- Closes the tail face of a multirotor's hub and carries three hand controls: arming switch, stop button and service jack.
- Datum: middle of the face, x to the right seen from outside, y up.
- The decks above and below leave an opening 48 mm high. The hub's face is 144 mm wide.
- Two posts behind the panel have M3 threads at x = ±62, y = ±11.
- The controls have M6 bushes 5.5 mm long and nuts 3.2 mm high. Behind the panel their bodies are up to 9.5 mm high and 18 deep.
- Battery sockets hang down to y = +11.5, starting 11 mm behind the panel.
- Speed controllers stand on the lower deck. Their cases start 10 mm behind the panel and reach up to y = −8; the sockets on top of them start 19 mm behind it and reach up to y = 0.
- Load: a finger push of 10 N. Outdoor use, dry.
- 60 a year.

The panel only has to close the opening and hold three light controls, so it is flat 7075 sheet, 1 mm thick, laser-cut, deburred and anodised.

It measures 140 × 47.2 mm, which leaves 0.4 mm to each deck. Four 3.4 mm holes meet the posts.

The controls sit in 6.3 mm holes at x = 17, −14 and −44, at least 30 mm apart, so a finger on one does not catch the next. All three are at y = 3. The tallest body then ends 3.75 mm under the battery sockets and 6.25 mm above the speed controllers' cases. Only the controls' flat solder lugs come near the sockets on these, and they lie over 2.5 mm higher. Panel and nut take 4.2 mm of the 5.5 mm bush.

A 10 N push near the middle of the 124 mm span bends a simply supported strip by about 1.4 mm, with some 43 MPa across a control's hole. The controls tolerate that, so a thicker sheet would only add mass.

The part in CadQuery (millimetres):

```python
"""Switch panel."""

import cadquery as cq

DECK_Z, DECK_T, PANEL_T = (588.5, 638), 1.5, 1
FLOOR_Z = DECK_Z[0] + DECK_T
HUB_H = DECK_Z[1] - FLOOR_Z
HUB_SIDE = 72
HUB_POST_Y = 62
PANEL_SCREW_Z = 11
TOGGLE_Y, BUTTON_Y, JACK_Y, SWITCH_Z = -17, 14, 44, 3
CLEAR = {2.5: 2.9, 3: 3.4, 4: 4.5, 5: 5.5}


def corners_of(x, y):
    return [(x, y), (-x, y), (-x, -y), (x, -y)]


openings = [(-y, SWITCH_Z) for y in (TOGGLE_Y, BUTTON_Y, JACK_Y)]

result = (
    cq.Workplane("XY")
    .box(2 * HUB_SIDE - 4, HUB_H - 0.8, PANEL_T, centered=(True, True, False))
    .edges("|Z")
    .fillet(2)
    .faces(">Z")
    .workplane(origin=(0, 0, 0))
    .pushPoints(corners_of(HUB_POST_Y, PANEL_SCREW_Z))
    .hole(CLEAR[3])
    .pushPoints(openings)
    .hole(6.3)
)
```
